- Closes a mower's battery case for good and carries its two plugs.
- Datum: the case's rim; x from its middle, y rearward from the wheel axle, z up.
- Case: PC-ABS, 2.5 mm walls; outside x ±117.3, y 53.7 to 143.3, with a tail x ±53.3 back to y 205.3.
- The mower's flat bay roof is at z 2.5.
- M5 screws pass at x ±80, y 63 and 134, up notches outside the case's walls and through its 3 mm rim.
- Plugs: bodies 24 × 12 pass upward at (0, 133) and, turned 90 degrees, at (92, 98). Their flanges' tops are at z −8, with screw holes 36 apart.
- Foam seals, 33 × 21 × 2, surround the plugs and need squeezing by about a third.
- Cells: top at z −29, centred at y 94, under a 6 mm foam pad, 104 × 40. They mustn't rattle; shock 16 N.
- 2,000 a year, hosed from below.

The space between rim and roof is 2.5 mm, so the lid is a 2.5 mm plate that lies flat against the roof. I mould it in the case's own PC-ABS V0, because like plastics weld well and the joint then needs no screws or gasket. If the lid's underside were flat on the rim, nothing would melt first, so an ultrasonic weld would be patchy and could leak. A pointed ridge, 0.5 mm high and 1.1 mm wide at its root, therefore runs along the middle of the case's walls, also where they pass round the screws' notches.

Round each plug's opening a pocket 1.3 mm deep takes the 2 mm foam, which is squeezed by 35% when the battery is screwed up. That leaves 1.2 mm of plate under the foam. Bosses 8 mm long hang down to the plugs' flanges.

The cells end well below the rim. Two ribs, 100 mm long and 25 mm deep, reach down to the pad and squeeze it from 6 to 4 mm, which holds the cells however the battery is turned. A 3 mm lip inside the tail finds the case sideways before welding and keeps the lid from sliding back. Nothing keeps it from sliding forward, so the welding jig must hold the front edges of lid and case flush. The upper edge is rounded by 1.5 mm to help the battery into its bay.

CAD program (FreeCAD, mm):

```python
"""Battery lid. Its origin is on the case's rim."""

import math

import FreeCAD as App
import Part
from FreeCAD import Vector

WALL, DRAFT, PIN_DRAFT = 3, 0.75, 0.55
SMALL_BOSS = 6.4
SMALL_PILOT = 2.3
RIM = 186
ROOF = RIM - WALL
BATTERY_SCREWS = [(x, y) for x in (-80, 80) for y in (63, 134)]
CONNECTORS, CONNECTOR_SCREWS = [((92, 98), 90), ((0, 133), 0)], 36
CASE_X = 117
CASE_FRONT = 54
CASE_BACK = 143
CASE_Z = 72
BLOCK_X = 53
BLOCK_Y = 205
CASE_WALL = 2.5
CASE_RIM = ROOF - CASE_WALL
PACK_Y = 94
PACK_HEIGHT = 77
BAY_GASKET_SIZE = (33, 21)
BAY_GASKET_SEAT = 1.3
PLUG_SIZE = (24, 12)
WELD_RIDGE = 0.5


def both(side):
    """A plan that is the same left and right, from its +x side."""
    return [*side, *((-x, y, r) for x, y, r in side[::-1])]


def oblong(x0, x1, y0, y1, r=0):
    return [(x0, y0, r), (x1, y0, r), (x1, y1, r), (x0, y1, r)]


def centred(size, r=0, x=0, y=0):
    return oblong(x - size[0] / 2, x + size[0] / 2, y - size[1] / 2, y + size[1] / 2, r)


def outline(plan, z, inset=0.0):
    """The wire around a plan at height z, drawn in by inset. The corners (x, y, radius) run counterclockwise."""
    points = [Vector(x, y, z) for x, y, r in plan]
    turns = []
    for before, point, after, corner in zip(points[-1:] + points, points, points[1:] + points[:1], plan):
        u, v = (point - before).normalize(), (after - point).normalize()
        angle = math.atan2(u.cross(v).z, u.dot(v))
        r = max(corner[2] - math.copysign(1, angle) * inset, 0.4) if corner[2] else 0
        here = point + Vector(-u.y - v.y, u.x + v.x, 0) * (inset / (1 + u.dot(v)))
        reach = r * math.tan(abs(angle) / 2)
        middle = here + (v - u).normalize() * (r / math.cos(angle / 2) - r) if r else None
        turns.append((here - u * reach, middle, here + v * reach))
    edges = []
    for (start, middle, end), following in zip(turns, turns[1:] + turns[:1]):
        if middle is not None:
            edges.append(Part.Arc(start, middle, end).toShape())
        edges.append(Part.LineSegment(end, following[0]).toShape())
    return Part.Wire(edges)


def block(plan, z0, z1, inset=0.0, draft=DRAFT):
    """A prism on a plan that narrows by its draft from z0 to z1; a negative draft widens it."""
    if not draft:
        return Part.Face(outline(plan, z0, inset)).extrude(Vector(0, 0, z1 - z0))
    drawn_in = inset + abs(z1 - z0) * math.tan(math.radians(draft))
    return Part.makeLoft([outline(plan, z0, inset), outline(plan, z1, drawn_in)], True, True)


def peg(d, z0, z1, draft, spot):
    """A round of diameter d at z0 that narrows by its draft up to z1."""
    length = z1 - z0
    return Part.makeCone(d / 2, d / 2 - length * math.tan(math.radians(draft)), length, Vector(spot.x, spot.y, z0))


CONNECTOR_PLACES = [App.Placement(Vector(*at, 0), App.Rotation(Vector(0, 0, 1), turn)) for at, turn in CONNECTORS]
CONNECTOR_SPOTS = [place.multVec(Vector(way * CONNECTOR_SCREWS / 2, 0, 0)) for place in CONNECTOR_PLACES for way in (1, -1)]


def case_plan(notches):
    front, back = ([(72, y, 2), (72, y + way * 17, 6), (88, y + way * 17, 6), (88, y, 2)] if notches else [] for y, way in ((CASE_FRONT, 1), (CASE_BACK, -1)))
    return [*front, (CASE_X, CASE_FRONT, 4), (CASE_X, CASE_BACK, 4), *back[::-1]]


CASE_TAIL = [(BLOCK_X, CASE_BACK, 2), (BLOCK_X, BLOCK_Y, 4)]

tail = oblong(CASE_WALL - BLOCK_X, BLOCK_X - CASE_WALL, 150, BLOCK_Y - CASE_WALL, 2)
reach = CASE_Z + CASE_WALL + PACK_HEIGHT + 4 - CASE_RIM
walls, ridge_half = both(case_plan(True) + CASE_TAIL), WELD_RIDGE + 0.05

lid = block(both(case_plan(False) + CASE_TAIL), 0, CASE_WALL, -0.3, 0)
lid = lid.makeFillet(1.5, [e for e in lid.Edges if e.CenterOfMass.z > CASE_WALL - 0.01])

# A pointed ridge along the middle of the case's walls, which melts first in the weld
ridge = block(walls, 0, -WELD_RIDGE, CASE_WALL / 2 - ridge_half, 45).cut(block(walls, 0, -WELD_RIDGE, CASE_WALL / 2 + ridge_half, -45))

# A lip that finds the case, and ribs that press the pad onto the cells
lip = block(tail, 0, -3, 0.2).cut(block(tail, 0, -3, 1.8, -DRAFT))
ribs = [block(centred((100, 2), 0, 0, PACK_Y + y), 0, reach, draft=PIN_DRAFT) for y in (-14, 14)]

# Bosses for thread-forming screws, cored down to the wall that they stand on
bosses = [peg(SMALL_BOSS, -8, 0.5, -DRAFT, spot) for spot in CONNECTOR_SPOTS]
cores = [peg(SMALL_PILOT, -8, 0, PIN_DRAFT, spot) for spot in CONNECTOR_SPOTS]

holes = [Part.makeCylinder(5.5 / 2, CASE_WALL, Vector(x, y, 0)) for x, y in BATTERY_SCREWS]
pockets = []
for place in CONNECTOR_PLACES:
    plug = block(centred(PLUG_SIZE, 1), 0, CASE_WALL, -0.2, 0)
    gasket = block(centred(BAY_GASKET_SIZE, 4), CASE_WALL - BAY_GASKET_SEAT, CASE_WALL, -0.2, 0)
    pockets += [shape.transformed(place.toMatrix()) for shape in (plug, gasket)]

lid = lid.multiFuse([ridge, lip, *ribs, *bosses]).removeSplitter()
for tool in holes + pockets + cores:
    lid = lid.cut(tool)

result = lid.removeSplitter()
Part.show(result)
```
